A robot vacuum cleaner draws dust through a nozzle under its belly, which must rise by 3 mm when it rides over a rug edge and sink back by its own weight. Taking the duct's centre and the floor as zero, with y rearward, the chassis underside is at 13 mm; the duct, 58 x 13 with 3 mm corners, runs up from there to 20, and guide holes 6.4 mm wide at x ±38 end in seats at 18.6. Other parts stand 18 ahead and 13 behind, a rubber scraper 72 long and 1.2 thick needs a place at y 8.6, bristles pass up to 4 above the floor, and cables or socks must not be swallowed. The wheels can push it against an obstacle with 14 N, and 60,000 are needed yearly.

Rising and sinking freely needs guides that can't jam. Two posts, 5.9 mm at their tips and 76 mm apart, slide in the 6.4 mm holes. Washer-head screws in their tops rest on the seats and set the lower position. The rim, at 10 mm, meets the chassis after 3 mm and ends the lift.

The tray is ABS, moulded in one piece with posts and spigot, and parts at its rim. Its underside is 5 mm above the floor. The front slopes up at about 45 degrees, so an edge lifts it. With 7 N on each post, 5.5 mm below the chassis, the post bends with about 2 MPa.

The spigot is 57.4 x 12.4 mm and stays in the duct over the whole travel, with about 0.4 mm round it. The mouth is 54.5 x 9.5 mm. Two bars divide it into openings of about 17 mm, which help to keep cloth and cables out. The scraper snaps into a slot through the floor.

The model, in CadQuery:

```python
"""Nozzle."""

import math
import cadquery as cq

THIN = 1.6
DRAFT = 1
FINE_DRAFT = 0.6
THIN_R = THIN / 2
PLAY = 0.2  # running fits of mouldings, on the diameter
FLOOR_Z = 13
GUIDE_D = 6
DUCT, DUCT_Y, DUCT_Z = (58, 13, 3), -39, 20
NOZZLE_Z, NOZZLE_LIFT, NOZZLE_GUIDE_X, NOZZLE_GUIDE_Z = 5, 3, 38, 18.6
SCRAPER = (72, 1.2)
SCRAPER_Y = -30.4
LARGE_PILOT = 2.3
SIDES = (1, -1)


def lean(height, draft=DRAFT):
    return abs(height) * math.tan(math.radians(draft))


def peg(x, d, root, tip, draft=DRAFT):
    """A round boss or cored hole, d across at its tip and wider by the draft at its root."""
    height = tip - root
    return cq.Workplane(
        obj=cq.Solid.makeCone(
            d / 2 + lean(height, draft),
            d / 2,
            abs(height),
            cq.Vector(x, 0, root),
            cq.Vector(0, 0, 1 if height > 0 else -1),
        )
    )


def oblong(w, l, r):
    plan = cq.Sketch().rect(w, l)
    return plan.vertices().fillet(r).reset() if r else plan


def pad(x, w, l, r, root, tip, draft=DRAFT):
    """A block, rib or pocket, w by l with corners r at its tip and wider by the draft at its root."""
    height = tip - root
    grow = lean(height, draft)
    plane = cq.Plane(origin=(x, 0, root), xDir=(1, 0, 0), normal=(0, 0, 1 if height > 0 else -1))
    plan = oblong(w + 2 * grow, l + 2 * grow, r + grow if r else 0)
    return cq.Workplane(plane).placeSketch(plan).extrude(abs(height), taper=draft)


def tray(inset, low, rim):
    """The outside of the tray, or its hollow at an inset, from low up to the rim."""
    plans = []
    for z, length, shift in (
        (low, 23.2 - 1.5 * inset, 0.7 - inset / 4),
        (rim, 28.5 - 2.4 * inset, -1.7 + inset / 5),
    ):
        plan = oblong(88 - 2 * inset + (z - NOZZLE_Z) * 1.2, length, 6 - inset)
        plans.append(plan.moved(cq.Location(cq.Vector(0, shift, z))))
    return cq.Workplane("XY").placeSketch(*plans).loft(ruled=True)


def level(body, z):
    """The edges that lie at the height z."""
    return body.edges().filter(
        lambda edge: all(abs(edge.positionAt(t).z - z) < 0.001 for t in (0, 0.3, 1))
    )


def make_nozzle():
    """A tray that floats over the floor, with a ramp in front and two bars across its mouth."""
    rim, floor = FLOOR_Z - NOZZLE_LIFT, NOZZLE_Z + THIN
    nozzle = tray(0, NOZZLE_Z, rim).cut(tray(1.4, floor, rim))
    nozzle = nozzle.union(
        pad(0, DUCT[0] - 0.6, DUCT[1] - 0.6, DUCT[2] - 0.3, floor - 1, DUCT_Z - NOZZLE_LIFT - 0.5, FINE_DRAFT)
    )
    for side in SIDES:
        nozzle = nozzle.union(peg(side * NOZZLE_GUIDE_X, GUIDE_D - 0.1, floor - 1, NOZZLE_GUIDE_Z, FINE_DRAFT))
    nozzle = level(nozzle, floor).fillet(THIN_R)
    nozzle = level(nozzle, NOZZLE_Z).fillet(THIN_R + THIN)
    nozzle = nozzle.cut(pad(0, DUCT[0] - 3.5, DUCT[1] - 3.5, 1.3, DUCT_Z, NOZZLE_Z - 1, FINE_DRAFT))
    for side in SIDES:
        nozzle = nozzle.union(pad(side * DUCT[0] / 6, THIN, DUCT[1] - 2, 0, NOZZLE_Z, NOZZLE_Z + 2.5))
    for side in SIDES:
        nozzle = nozzle.cut(peg(side * NOZZLE_GUIDE_X, LARGE_PILOT - 0.15, NOZZLE_GUIDE_Z + 1, floor, FINE_DRAFT))
    slot = (
        cq.Workplane("XY", origin=(0, SCRAPER_Y - DUCT_Y, NOZZLE_Z - 1))
        .rect(SCRAPER[0] + PLAY, SCRAPER[1])
        .extrude(floor + 0.1 - (NOZZLE_Z - 1))
    )
    return nozzle.cut(slot)


result = make_nozzle()
```
